- **Job:** the link between a robot's shoulder and elbow, carried on one side only.
- **Datum:** the shoulder's axis and its reducer's output face; "inward" is toward the reducer.
- **Shoulder:** output 330 mm across, sixteen M16 on 270, a 10 mm pin at radius 135.
- **Elbow:** 1,075 mm away, face 22 mm inward; 210 across, twelve M16 on 170, pin at radius 85.
- **Gas spring:** a 30 mm pin, 800 mm from the shoulder and 4° ahead of the centreline, takes its eye 135 mm inward. It pulls up to 25 kN. Its 80 mm cylinder lies along the arm.
- **End stops:** buffers strike 254 mm from the shoulder and 176 mm from the elbow, between the axes, 7.5° either side of the centreline and 68 to 111 mm inward, with up to 109 kN.
- **Load:** 17.5 kN m at the shoulder.
- **Grease:** goes into each reducer from outside, through the middle of its output. A cap with an 80 mm spigot and four M6 on 110 shuts it in.
- **Number:** 300 a year.

Two round joints, a pin and two stops on one link call for a casting, and 300 a year pays for its pattern. Ductile iron takes the stops' blows without cracking.

Between the hubs, 442 and 310 mm across, the arm is a hollow box. At its waist it is 194 x 120 mm with walls of 17 to 23 mm. Even the full 17.5 kN m there gives only about 34 MPa as a square-cornered box, and under 50 with its round corners. A blow on the shoulder's stop, 109 kN at 254 mm, brings at most 27.7 kN m and so under 80 MPa, a third of the 250 or so at which ductile iron yields. The waist's inner face keeps 30 mm from the gas spring.

Each joint seats in a shallow register and is clamped through a 45 mm web, with the screws put in from outside. A horn at each hub, with flanks 7.5° off the centreline, meets the buffers. The spring's pin has its own boss, tied into the wall.

Two 90 mm openings on the inner side hold the core in the mould and let the sand out. Mating faces carry 4 to 5 mm of stock and are milled from both sides.

The part in CadQuery (millimetres):

```python
"""Lower arm, upright. Y is the shoulder's axis and points inward; the shoulder's output face lies at y = -217, the elbow's axis at z = 1075, and ahead is +X."""

import math
import cadquery as cq

WAYS = {"+Y": (0, 1, 0), "-Y": (0, -1, 0)}
PITCH = {5: 0.8, 6: 1}
CLEARANCE = {16: 17.5}  # ISO 273
STOCK = 4  # on the cast faces that are machined
DRAFT = 1.5
LEAD_IN = 0.6
EDGE_BREAK = 0.4
MILLED_PLAY = 0.06  # added to a seat that is too large for the boring head


def on(way, x=0, y=0, z=0):
    """The face through a point that looks the named way."""
    return cq.Plane(cq.Vector(x, y, z), cq.Vector(1, 0, 0), cq.Vector(*WAYS[way]))


def turned(face, angle, x=0, z=0):
    """The face turned about its normal, then shifted along its own x and z."""
    return cq.Plane(cq.Location(face) * cq.Location((0, 0, 0), (0, 0, 1), angle) * cq.Location((x, 0, z)))


def polar(radius, angle):
    return radius * math.cos(math.radians(angle)), radius * math.sin(math.radians(angle))


def circle(d, count, first=0.5):
    """Even places on a circle, the first so many pitches from the face's x."""
    return [polar(d / 2, 360 * (k + first) / count) for k in range(count)]


CENTRE = [(0, 0)]

LOWER_ARM = 1075
HORN_ANGLE = 7.5  # from the middle of a horn to its flank
BALANCER_EYE_BORE, BALANCER_EYE_WIDTH = 30, 22  # with its spherical plain bearing GE 30, ISO 12240
BALANCER_Y, BALANCER_LEAN, BALANCER_RADIUS = -82, 4, 800  # the gas spring's pin lies so many degrees ahead of the upright arm
NOTCH = (10, 5, 6)
J2_CASE_Y = -105
J3_CASE_Y = -100
J2_STOP = (254, 58)  # radius, width
J3_STOP = (176, 44)
PIN_SEAT = 46
PIN_COLLAR = (36, 3)
PIN_VENT = 12
EYE_PLAY = 0.4
PIN_BOSS = 66
ARM_PIN_Z, ARM_PIN_X = polar(BALANCER_RADIUS, BALANCER_LEAN)
EYE_MIDDLE = PIN_COLLAR[1] + (BALANCER_EYE_WIDTH + EYE_PLAY) / 2
ARM_PIN_Y = BALANCER_Y - EYE_MIDDLE
ARM_PIN = on("+Y", ARM_PIN_X, ARM_PIN_Y, ARM_PIN_Z)

ARM_PARTING = -222
ARM_BEAM = [  # z, x from, x to, y from, y to, fullness
    (50, -196, 196, -284, -168, 5), (165, -160, 160, -284, -164, 4.6), (280, -118, 118, -282, -158, 4.2), (420, -100, 100, -279, -154, 4),
    (640, -97, 97, -272, -152, 4), (800, -99, 99, -267, -152, 4), (920, -107, 107, -263, -152, 4.4), (1040, -128, 128, -260, -152, 5)]
ARM_WALL, ARM_ROOM = 20, (230, 910)
J2_OUT_Y, J3_OUT_Y = J2_CASE_Y - 112, J3_CASE_Y - 95
OUTPUT_GRIP = 45  # of the M16 screws into the reducers' outputs
ARM_HUBS = [  # z, diameter, inner face, outer face, recess; the reducer's front, output, output face, zero groove, output bolts and dowel
    (0, 442, -162, -292, 312, 390, 330, J2_OUT_Y, -90, circle(270, 16), [(135, 0)]),
    (LOWER_ARM, 310, -146, -268, 212, 250, 210, J3_OUT_Y, 180, circle(170, 12), [(85, 0)])]
ARM_PANEL, ARM_PANEL_Z, ARM_PANEL_Y = (380, 64), 600, -266
HORN_GAP, HORN_H = 1, 72  # the horns that meet the buffers: from the reducer's face, and down into the beam
PORTS, PORT_Y, PORT_D, PORT_COVER = (375, 665), -146, 90, (132, 3)  # they carry the core
ARM_EARTH = on("+Y", -20, -157, 790)
HUB_BORE = 80


def rod(d, z0, z1, face, at=CENTRE):
    return cq.Workplane(face).workplane(offset=z0).pushPoints(at).circle(d / 2).extrude(z1 - z0)


def spun(points, face):
    """Points (diameter, z) or (diameter, z, fillet), revolved about the face's normal."""
    half = cq.Sketch().polygon([(d / 2, z) for d, z, *_ in [*points, points[0]]])
    for d, z, radius in (p for p in points if len(p) == 3):
        half = half.reset().vertices(cq.selectors.NearestToPointSelector((d / 2, z, 0))).fillet(radius)
    plane = cq.Plane(face.origin, face.xDir, -face.yDir)
    return cq.Workplane(plane).placeSketch(half.reset()).revolve(360, (0, 0, 0), (0, 1, 0))


def boss(d, z0, z1, face):
    """A cast boss: d across at z0, and narrowing with the draft."""
    return spun([(0, z0), (d, z0), (d - 2 * abs(z1 - z0) * math.tan(math.radians(DRAFT)), z1), (0, z1)], face)


def facing(face, d, inner=0):
    """A ring faced down to a plane."""
    return spun([(inner, 0), (d, 0), (d, STOCK + 1), (inner, STOCK + 1)], face)


def seat(face, d, depth):
    """A round pocket in a face; the fit is H7 and has a lead-in."""
    return spun([(0, -depth), (d, -depth), (d, -LEAD_IN), (d + 2 * LEAD_IN + 0.4, 0.2), (0, 0.2)], face)


def tapped(face, at, size, length, grip):
    """Tapped holes for cap screws that clamp a thickness grip to the face."""
    depth = math.ceil(length - grip + 1.6 * PITCH[size])
    return rod(size, -depth, 0, face, at).union(rod(size - PITCH[size], -depth - 2.5 * PITCH[size], -depth, face, at))


def zero_notch(face, d, angle):
    """In the rim of a link; at the axis's zero it lines up with the groove in the reducer's case."""
    length, width, depth = NOTCH
    return cq.Workplane(turned(face, angle, d / 2 + 2, -depth)).rect(length, width).extrude(depth + 1).edges("|Y").fillet(2)


def section(z, x0, x1, y0, y1, n, mid):
    """The outline across Z at z: x0 to x1 wide at mid, y0 to y1 high; n is 2 for an ellipse, 6 for nearly square. Both halves have draft."""
    x, half, edges = (x0 + x1) / 2, (x1 - x0) / 2, []
    for high in (y1 - mid, y0 - mid):
        lean = math.tan(math.radians(DRAFT + 0.5)) * abs(high)
        turns = [k * math.pi / 400 for k in range(401)]
        rise = [abs(math.sin(t)) ** (2 / n) if 0 < k < 400 else 0 for k, t in enumerate(turns)]
        fine = [cq.Vector(x + (half - lean * r) * math.copysign(abs(math.cos(t)) ** (2 / n), math.cos(t)), mid + high * r, z) for t, r in zip(turns, rise)]
        run = [0]
        for a, b in zip(fine, fine[1:]):
            run.append(run[-1] + (b - a).Length)
        points = [fine[0]]
        for k in range(1, 12):
            s = run[-1] * k / 12
            i = sum(r <= s for r in run) - 1
            points.append(fine[i] + (fine[i + 1] - fine[i]) * ((s - run[i]) / (run[i + 1] - run[i])))
        points.append(fine[-1])
        ways = [cq.Vector(-lean, way * high, 0).normalized() * (run[-1] / 12) for way in (1, -1)]
        edges.append(cq.Edge.makeSpline(points, tangents=ways, parameters=list(range(13)), scale=False))
    return cq.Wire.assembleEdges(edges)


def flowing(rows, count=16):
    """A smooth solid along Z, lofted at even steps on curves that pass through the rows."""
    spans = [b[0] - a[0] for a, b in zip(rows, rows[1:])]
    rates = [[(v - u) / h for u, v in zip(a, b)] for a, b, h in zip(rows, rows[1:], spans)]
    slopes = [rates[0], *([2 * p * q / (p + q) if p * q > 0 else 0 for p, q in zip(a, b)] for a, b in zip(rates, rates[1:])), rates[-1]]
    wires = []
    for i in range(count):
        z = rows[0][0] + i * sum(spans) / (count - 1)
        k = min(sum(r[0] <= z for r in rows), len(spans)) - 1
        t, h = (z - rows[k][0]) / spans[k], spans[k]
        wires.append(section(*((1 + 2 * t) * (1 - t) ** 2 * a + t * (1 - t) ** 2 * h * p + t * t * (3 - 2 * t) * b + t * t * (t - 1) * h * q
                               for a, b, p, q in zip(rows[k], rows[k + 1], slopes[k], slopes[k + 1]))))
    return cq.Workplane(obj=cq.Solid.makeLoft(wires))


def stop_horn(face, stop):
    """On the lower arm, along the face's x, with radial flanks."""
    radius, width = stop
    (x0, y0), (x1, y1) = [polar((radius + k * width / 2) / math.cos(math.radians(HORN_ANGLE)), HORN_ANGLE) for k in (-1, 1)]
    outline = cq.Sketch().polygon([(x0, -y0), (x1, -y1), (x1, y1), (x0, y0), (x0, -y0)]).vertices().fillet(3).reset()
    return cq.Workplane(face).workplane(offset=HORN_GAP).placeSketch(outline).extrude(HORN_H, taper=-DRAFT)


def lower_arm_skin():
    pin_boss = boss(PIN_BOSS + 4, ARM_PARTING + ARM_WALL - ARM_PIN_Y, STOCK, ARM_PIN)
    around_boss = cq.selectors.BoxSelector(
        (ARM_PIN_X - 46, ARM_PARTING + ARM_WALL, ARM_PIN_Z - 46), (ARM_PIN_X + 46, ARM_PIN_Y - 4, ARM_PIN_Z + 46), boundingbox=True)
    skin = flowing([(*row, ARM_PARTING) for row in ARM_BEAM], 24).union(pin_boss).edges(around_boss).fillet(6)
    for z, d, inner, outer, recess, front, _, y, *_ in ARM_HUBS:
        axis, web = on("+Y", z=z), y - OUTPUT_GRIP - STOCK
        skin = skin.union(spun([(0, outer), (d - 4, outer, 16), (d, ARM_PARTING), (d - 4, inner, 5), (0, inner)], axis))
        skin = skin.cut(spun(
            [(0, outer - 1), (recess + 12, outer - 1), (recess, web, 4), (HUB_BORE - 8, web), (HUB_BORE - 12, ARM_PARTING), (HUB_BORE - 8, y + 5),
             (front + 8, y + 5, 3), (front + 12, inner + 1), (0, inner + 1)], axis))
    for z in PORTS:
        skin = skin.union(boss(PORT_COVER[0] + 6, -24, STOCK, on("+Y", 0, PORT_Y, z)))
    skin = skin.union(stop_horn(turned(on("-Y", y=J2_CASE_Y), 90), J2_STOP))
    skin = skin.union(stop_horn(turned(on("-Y", 0, J3_CASE_Y, LOWER_ARM), -90), J3_STOP))
    panel = cq.Workplane(on("-Y", 0, ARM_PANEL_Y, ARM_PANEL_Z)).slot2D(*ARM_PANEL, 90).extrude(20, taper=-30)
    return skin.cut(panel)


def lower_arm_core():
    rows = [(min(max(z, ARM_ROOM[0]), ARM_ROOM[1]), x0 + ARM_WALL, x1 - ARM_WALL, y0 + ARM_WALL + 3, y1 - ARM_WALL, n, ARM_PARTING) for z, x0, x1, y0, y1, n in ARM_BEAM[2:-1]]
    core = flowing([(ARM_ROOM[0], -110, 110, *rows[0][3:]), *rows])
    for z in PORTS:
        core = core.union(rod(PORT_D, -60, 45, on("+Y", 0, PORT_Y, z)))
    return core


piece = lower_arm_skin().cut(lower_arm_core())

# the reducers' output seats, each with a reamed hole for its dowel, and the zero notches
for z, d, inner, _, _, _, output, y, mark, _, dowel in ARM_HUBS:
    face = on("+Y", 0, y, z)
    piece = (
        piece.cut(seat(on("+Y", 0, y + 5, z), output + MILLED_PLAY, 5))
        .cut(rod(10, -13, 0, face, dowel))
        .cut(rod(9.8, -15, -13, face, dowel))
        .cut(zero_notch(on("+Y", 0, inner, z), d - 4, -mark))
    )

# the core's ports
for z in PORTS:
    face = on("+Y", 0, PORT_Y, z)
    piece = piece.cut(facing(face, PORT_COVER[0] + 20, PORT_D - 20)).cut(tapped(face, circle(114, 4), 5, 12, PORT_COVER[1]))

# the earth screw
piece = piece.cut(rod(18, 0, 6, ARM_EARTH)).cut(tapped(ARM_EARTH, CENTRE, 6, 8, 1.6))

# the balancer's pin
pin_depth = PIN_SEAT + 1
piece = (
    piece.cut(facing(ARM_PIN, PIN_BOSS + 6))
    .cut(seat(ARM_PIN, BALANCER_EYE_BORE, pin_depth))
    .cut(rod(PIN_VENT, -pin_depth - 36, -pin_depth, ARM_PIN))
)

# where the runner is milled off, under the shoulder's hub
gate = on("+Y", 0, ARM_PARTING - 30, -ARM_HUBS[0][1] / 2 - 11.2)
piece = piece.cut(cq.Workplane(gate).rect(64, 24).extrude(61).edges("|Y").fillet(11))

# broken edges of the ports and of the pin's boss
port_faces = cq.selectors.BoxSelector((-80, PORT_Y - 0.1, PORTS[0] - 80), (80, PORT_Y + 0.1, PORTS[1] + 80), boundingbox=True)
piece = piece.edges(port_faces).filter(lambda e: e.radius() > PORT_D / 2 - 1).chamfer(EDGE_BREAK)
piece = piece.faces(">Y").edges(cq.selectors.RadiusNthSelector(-1)).chamfer(EDGE_BREAK)

# the hubs' webs, from outside
for z, _, _, _, recess, _, _, y, _, bolts, _ in ARM_HUBS:
    web_y = y - OUTPUT_GRIP
    web = on("-Y", 0, web_y, z)
    piece = (
        piece.cut(facing(web, recess - 10, HUB_BORE - 20))
        .cut(seat(web, HUB_BORE, OUTPUT_GRIP + 1))
        .cut(rod(CLEARANCE[16], -OUTPUT_GRIP, 0, web, bolts))
        .cut(tapped(web, circle(110, 4), 6, 20, 10))
    )
    piece = (
        piece.edges("%CIRCLE")
        .filter(lambda e: abs(e.radius() - (recess - 10) / 2) < 0.01 and abs(e.Center().y - (web_y - STOCK)) < 0.01)
        .chamfer(EDGE_BREAK)
    )

result = piece
```
